Please design the plate that carries a tree grapple's frame from its lifting beam. Two are used per grapple, 80 a year. Take y from the frame's middle and z from the jaw pivot.

It stands across two upright main plates, which lie at y = ±118 to ±133 with their tops at z = 451, and is lowered over them from above. Their thickness varies as rolled. The beam's end spans y = ±50, z = 456 to 499; it is welded to the plate's face and upper edge, and brings 14.5 kN, or 28 kN in test.

Spike plates lie on both faces of each leg, on M12 bolts at (±161, 30) and (±161, -22). A spike's tip at (±233.5, -87) may push up with 25 kN. Its 12 mm heel bears upward at z = -30, from y = ±176.5 outward, and against the leg's edge at ±188. Covers lie on that same edge, each held by an M8 screw at z = 223.

The shape is an upside-down U: a bridge under the beam's load and a leg outside each main plate, with a long edge to weld along.

The bridge decides the material. It is 42 mm deep and 15 mm thick in the middle, so its section modulus is 4,410 mm³. In test each leg takes 14 kN, and the bending moment is 14 × (133 - 25) = 1.5 kN m, or about 340 MPa. S355 would be close to its yield, so I use 450 HB wear steel, laser cut and welded with preheat.

The legs start at y = 134.3. That leaves 1.3 mm a side for the main plates' thickness, and a 3 by 10 mm lead-in at the bottom guides the plate on. The step at each leg's lower corner gives the heel its seat, so the bolts don't take the whole thrust. The bolt holes are 12.5 mm. The cover screws get M8 threads 22 mm deep in the edges.

CAD program (build123d, mm):

```python
"""Ear plate, drawn flat: x is the brief's y, y is the brief's z, and the thickness runs along z."""

from build123d import *

PLATE = 15  # thickness of this plate and of the main plates
MAIN_Y = 118  # inner faces
MAIN_TOP = 451
EAR_Y = 188
EAR_BOTTOM, BRIDGE_TOP, EAR_STEP, EAR_TOP = -45, 493, 522, 542
EAR_PLAY, EAR_LEAD = 1.3, (3, 10)  # a side, for the main plates' rolling tolerance (EN 10029), and the slot's lead-in
SPIKE_BOLTS = ((161, 30), (161, -22))
SPIKE_HOLE = 12.5
HEEL_STEP = (176, -30)
COVER_SCREW_Z = 223
EAR_TAP = (8, 22)


def place(origin, z, x=None):
    return Location(Plane(origin=origin, z_dir=z, x_dir=x))


def rounded(corners, plane=Plane.XY):
    """A polygon through (x, y) or (x, y, corner radius)."""
    with BuildSketch(plane) as sketch:
        Polygon(*[c[:2] for c in corners], align=None)
        for x, y, r in [c for c in corners if len(c) == 3]:
            fillet(sketch.vertices().sort_by_distance((x, y, 0))[0], r)
    return sketch.sketch


def both_sides(half):
    return [*half, *[(-c[0], *c[1:]) for c in reversed(half)]]


slot = MAIN_Y + PLATE + EAR_PLAY
half = [(slot, MAIN_TOP), (slot, EAR_BOTTOM + EAR_LEAD[1]), (slot + EAR_LEAD[0], EAR_BOTTOM),
        (HEEL_STEP[0], EAR_BOTTOM, 1), (*HEEL_STEP, 1.5), (EAR_Y, HEEL_STEP[1], 1.5), (EAR_Y, EAR_TOP, 3),
        (EAR_Y - 10, EAR_TOP, 3), (161, EAR_STEP, 12), (106, EAR_STEP, 16), (95, BRIDGE_TOP, 8)]
with BuildPart() as plate:
    extrude(rounded(both_sides(half)), amount=PLATE, dir=(0, 0, 1))
    with Locations(*both_sides(SPIKE_BOLTS)):
        Hole(SPIKE_HOLE / 2)
    with Locations(*[place((s * EAR_Y, COVER_SCREW_Z, PLATE / 2), (s, 0, 0)) for s in (-1, 1)]):
        Hole(EAR_TAP[0] / 2, EAR_TAP[1])

result = plate.part
```
